In a two-finger gripper one crank is driven by a servo and must turn this one equally the other way, so that both fingers move together. The driven crank is 3 mm thick and has teeth of module 2 and 25° pressure angle on a 14 mm pitch radius, its centre 28 mm from this crank's pivot, square to the gripper's forward direction. Its first tooth stands 80° from its arm, measured round toward this crank, and four more follow in steps of 25.7°. This crank turns on a fixed 4.96 mm bush and carries its finger on an M3 screw 31 mm from the pivot. Its arm swings from 5° to 64° outward from straight ahead. A stalled servo puts 1 N m through it when this crank's finger alone is blocked, and 500 are needed a year.

Equal and opposite motion at 28 mm centres means the same 14 mm pitch radius here. The swing is only 59°, so a full gear would waste room: six teeth are enough. Measured from the arm they run from 67° to 196°, while the mesh uses 95° to 154°, so there is at least one whole pitch beyond each end. They stand half a pitch off the driven crank's, so tooth meets gap when both arms are at the same angle.

Arm and teeth are cut as one piece from 3 mm 5052-H32 by laser. Module 2 is coarse enough for that, and each tooth is 0.25 mm thinner than nominal, which takes up the cut's scatter. The pivot hole is reamed to 5 mm to run on the bush.

At stall a tooth carries 1 N m / 14 mm = 71 N. Taken at the tip of one tooth, that is 71 x 4.4 x 6 / (3 x 3.8²) = 43 MPa at its root, against a yield of 193.

The arm is 10 mm wide with a 3.2 mm hole for the finger's screw. Two more M3 holes beside the pivot stay empty.

CAD program (build123d, mm):

```python
"""Idle crank."""

from math import acos, cos, degrees, pi, radians, sin, tan
from build123d import *

M3_HOLE = 3.2
HORN_CIRCLE = 14
GRIP_T = 3
CRANK_L = 31
CRANK_R = 12.5
CRANK_W = 10
MODULE, GEAR_TEETH, PRESSURE, BACKLASH = 2, 14, 25, 0.25   # coarse enough for the laser
FIRST_TOOTH = 80            # of the driven crank, in degrees from its arm
BUSH_HOLE = 5


def polar(r, angle):
    return r * cos(radians(angle)), r * sin(radians(angle))


def sector(inner, outer, start, end):
    with BuildSketch() as face:
        with BuildLine():
            a = ThreePointArc(*[polar(inner, t) for t in (start, (start + end) / 2, end)])
            b = ThreePointArc(*[polar(outer, t) for t in (start, (start + end) / 2, end)])
            Line(a @ 0, b @ 0)
            Line(a @ 1, b @ 1)
        make_face()
    return face.sketch


def crank_outline(first, count):
    """A disc with an arm along x and count involute teeth, the first at that angle."""
    pitch_r = MODULE * GEAR_TEETH / 2
    base_r, root_r, tip_r = pitch_r * cos(radians(PRESSURE)), pitch_r - 1.25 * MODULE, pitch_r + 0.9 * MODULE
    involute = lambda r: degrees(tan(acos(base_r / r)) - acos(base_r / r))
    half = lambda r: degrees((pi * MODULE / 2 - BACKLASH) / 2 / pitch_r) + involute(pitch_r) - involute(r)
    with BuildSketch() as tooth:
        with BuildLine():
            flanks = [ThreePointArc(*[polar(r, s * half(r)) for r in (base_r, pitch_r + 0.3, tip_r)]) for s in (1, -1)]
            Line(flanks[0] @ 1, flanks[1] @ 1)
            Polyline(flanks[0] @ 0, polar(root_r - 1, half(base_r) + 4), polar(root_r - 1, -half(base_r) - 4), flanks[1] @ 0)
        make_face()
    step = 360 / GEAR_TEETH
    with BuildSketch() as outline:
        Circle(CRANK_R)
        add(sector(root_r, CRANK_R + 1, first - 0.8 * step, first + (count - 0.2) * step), mode=Mode.SUBTRACT)
        with PolarLocations(0, count, first, count * step):
            add(tooth.sketch)
        SlotCenterPoint((CRANK_L / 2, 0), (CRANK_L, 0), CRANK_W)
        with Locations((CRANK_L, 0), (HORN_CIRCLE / 2, 0), (-HORN_CIRCLE / 2, 0)):
            Circle(M3_HOLE / 2, mode=Mode.SUBTRACT)
    return outline.sketch


with BuildPart() as crank:
    extrude(crank_outline(FIRST_TOOTH - 180 / GEAR_TEETH, 6), GRIP_T)
    Hole(BUSH_HOLE / 2)

result = crank.part
```
